The tool end is the fastest part of this robot arm, so the tube that carries the tool is wrapped in two equal air cushions. Design their soft wall. A rise in air pressure inside signals a touch.

Positions are from the tube's axis and its end face.

- A stiff half-ring floor, radius 43 to 44.5 mm, closes the cushion. Its rims, for gluing, reach radius 48 mm. They lie 3.9 mm beyond the end face, 88.9 mm behind it, and 5.6 mm from the parting plane.
- Electronics on the floor reach 52 mm from the axis at the middle.
- Another pad ends 97 mm behind the end face; keep at least 5 mm away.
- A 6 mm hose must pass between the halves.
- At least 40 mm of soft depth at mid-height, also over the electronics.
- Of 2 kPa, a tenth may be lost in a minute.
- Quantity: 400 a year.

Soft depth sets the size. An outer radius of 100 mm with a 2 mm wall leaves 98 − 52 = 46 mm over the electronics and 53.5 mm elsewhere at mid-height.

The wall is moulded in TPU, which is airtight and soft enough to strip off the core through the narrower opening at radius 43 mm. A flexible paint covers it. Both halves are the same, so one mould serves all 400.

The pad runs from 6 mm beyond the end face to 91 mm behind it. Its inner faces then meet the floor's rims with 0.1 mm for glue, and 6 mm remain to the next pad. Each half stops 3.5 mm short of the parting plane, which makes a 7 mm gap for the hose. The outer edges are rounded 28 mm.

Four cross-shaped posts hang from the wall and end 3 mm above the floor. A light touch moves only air; a hard one buckles the posts.

CAD program (CadQuery, mm):

```python
"""Collar pad. z runs along the tube's axis, out past its end face, which lies at z = 240; the parting plane is y = 0."""

import cadquery as cq

HULL = 2
SHELL = 1.5
POST, POST_GAP = (6, 1.2), 3  # width and web of the cross-shaped posts inside the soft wall, and how far they end above the shell
COLLAR_SKIN = (100, 149, 246, 28)
TOOL_LINING = 43
RING_SEAM = 7
STEM_END = 408
SEAT = 198


def half_space(i=0):
    """All that doesn't belong to the pad on one side of the middle plane."""
    return (
        cq.Workplane("XY")
        .box(600, 600, 1800, centered=(True, False, True))
        .translate((0, -(RING_SEAM / 2 + i), 0))
    )


def skin(i):
    outer, z0, z1, edge = COLLAR_SKIN
    return (
        cq.Workplane("XY", origin=(0, 0, z0 + i))
        .circle(outer - i)
        .extrude(z1 - z0 - 2 * i)
        .edges("%CIRCLE")
        .fillet(edge - i)
        .cut(half_space(i))
    )


def lining(i):
    return cq.Workplane("XY").circle(TOOL_LINING + i).extrude(STEM_END)


def hollow():
    """The room in a hull. Its posts stand clear of the shell, so that a touch anywhere dents the pad; then they buckle, and cushion the braking."""
    places = cq.Workplane("XZ", origin=(0, 0, SEAT)).rarray(54, 28, 2, 2)
    posts = (
        places.rect(*POST).extrude(150)
        .union(places.rect(*POST[::-1]).extrude(150))
        .cut(lining(SHELL + POST_GAP))
    )
    return skin(HULL).cut(posts)


result = skin(0).cut(hollow()).cut(lining(0))
```
